One bracket should serve both the shoulder and the elbow of our robot, two per arm and 16 a year. It joins a flat mounting face to a servo whose axis crosses it, set off to one side.

Datum: centre of the mounting face; z away from it, x toward the offset.

- At the face: a bolt circle of 22 mm, eight M2.5 places, on a servo horn or a block. At the elbow a plug of 10 x 5 mm passes through the centre.
- The held servo's axis runs along y at x = 23, z = 32. Horn and idler, each 28 mm across with M2.5 threads on a 22 mm circle, have their outer faces 47.0 mm apart. Shims of 0.1 to 0.5 mm are available for each side.

In a fall the servos give way at 5.5 N m, so that is the most it turns with.

A servo held at both horn and idler calls for a fork. One blank of 2.5 mm 5052-H32, laser-cut and bent twice, gives it without welds, and this alloy bends well at a 2.5 mm inside radius.

Bending does not hold a tenth of a millimetre, so the fork is 47.6 mm wide inside. That leaves 0.3 mm on each side for a shim, picked to suit the fork as it comes out.

The cheeks slant to reach the offset axis, with edges at about 43 and 50 degrees to z. They end in a 14 mm radius, the size of the horn, and their edges run tangent to it. Near the back they stay straight and 28 mm wide for at least 6 mm, so the slant starts clear of the bend.

In the back, a 12 mm hole passes the plug, whose diagonal is 11.2 mm. Four screws on the 22 mm circle carry 5.5 N m with 125 N each.

The model, in CadQuery:

```python
"""Offset fork."""

import math
import cadquery as cq

SHEET = 2.5
BEND_R = 2.5
BEND_ZONE = SHEET + BEND_R
CLEAR = {2: 2.2, 2.2: 2.4, 2.5: 2.7, 2.9: 3.2, 3: 3.2, 4: 4.4}  # clearance hole by screw size
CENTRE_HOLE = 8  # over each horn
MEDIUM = {"face": 23.5, "horn": 28, "circle": 22, "screw": 2.5}
HORN_HOLES = 8
FORK_SHIM = 0.3  # on horn and idler, picked from 0.1 to 0.5 to fill the fork as it is bent
OFFSET_FORK_H, OFFSET_FORK_OUT, OFFSET_FORK_KNEE = 32, 23, 13
ELBOW_CABLE_D = 12  # through fork and block: it passes a bus plug


def polar(r, angle, centre=(0, 0)):
    return (centre[0] + r * math.cos(math.radians(angle)), centre[1] + r * math.sin(math.radians(angle)))


def tangent(point, centre, r, side):
    """Where a line from the point touches the circle."""
    dx, dy = point[0] - centre[0], point[1] - centre[1]
    return polar(r, math.degrees(math.atan2(dy, dx) + side * math.acos(r / math.hypot(dx, dy))), centre)


def horn_pattern(plane, servo, centre, bore=CENTRE_HOLE):
    """The centre hole and the bolt circle that meet a servo horn or idler."""
    return (
        cq.Workplane(plane)
        .center(*centre)
        .circle(bore / 2)
        .polarArray(servo["circle"] / 2, 0, 360, HORN_HOLES)
        .circle(CLEAR[servo["screw"]] / 2)
    )


def channel(length, reach, height, sheet=SHEET):
    """A sheet along x, bent up at either end of y (outside faces at reach)."""
    inner = (
        cq.Workplane("XY", origin=(0, 0, sheet))
        .box(length, 2 * (reach - sheet), height, centered=(True, True, False))
        .edges("|X and <Z")
        .fillet(BEND_R)
    )
    return (
        cq.Workplane("XY")
        .box(length, 2 * reach, height, centered=(True, True, False))
        .edges("|X and <Z")
        .fillet(sheet + BEND_R)
        .cut(inner)
    )


def fork(servo, inside, cheek, axis, bore=CENTRE_HOLE):
    """A bent fork across a servo: its back on z = 0, its cheeks at either end of y."""
    reach = inside + SHEET
    top = axis[1] + servo["horn"]
    return (
        channel(2 * top, reach, top)
        .intersect(cheek.extrude(2 * reach, both=True))
        .cut(horn_pattern("XZ", servo, axis).extrude(2 * reach, both=True))
        .cut(horn_pattern("XY", servo, (0, 0), bore).extrude(SHEET, both=True))
    )


r, axis = MEDIUM["horn"] / 2, (OFFSET_FORK_OUT, OFFSET_FORK_H)
back, front = (-r, OFFSET_FORK_KNEE), (r, BEND_ZONE + 1)
over, under = tangent(back, axis, r, -1), tangent(front, axis, r, 1)
cheek = (
    cq.Workplane("XZ")
    .moveTo(*under)
    .threePointArc(polar(r, 45, axis), over)
    .lineTo(*back)
    .lineTo(-r, 0)
    .lineTo(r, 0)
    .lineTo(*front)
    .close()
)

result = fork(MEDIUM, MEDIUM["face"] + FORK_SHIM, cheek, axis, ELBOW_CABLE_D)
```
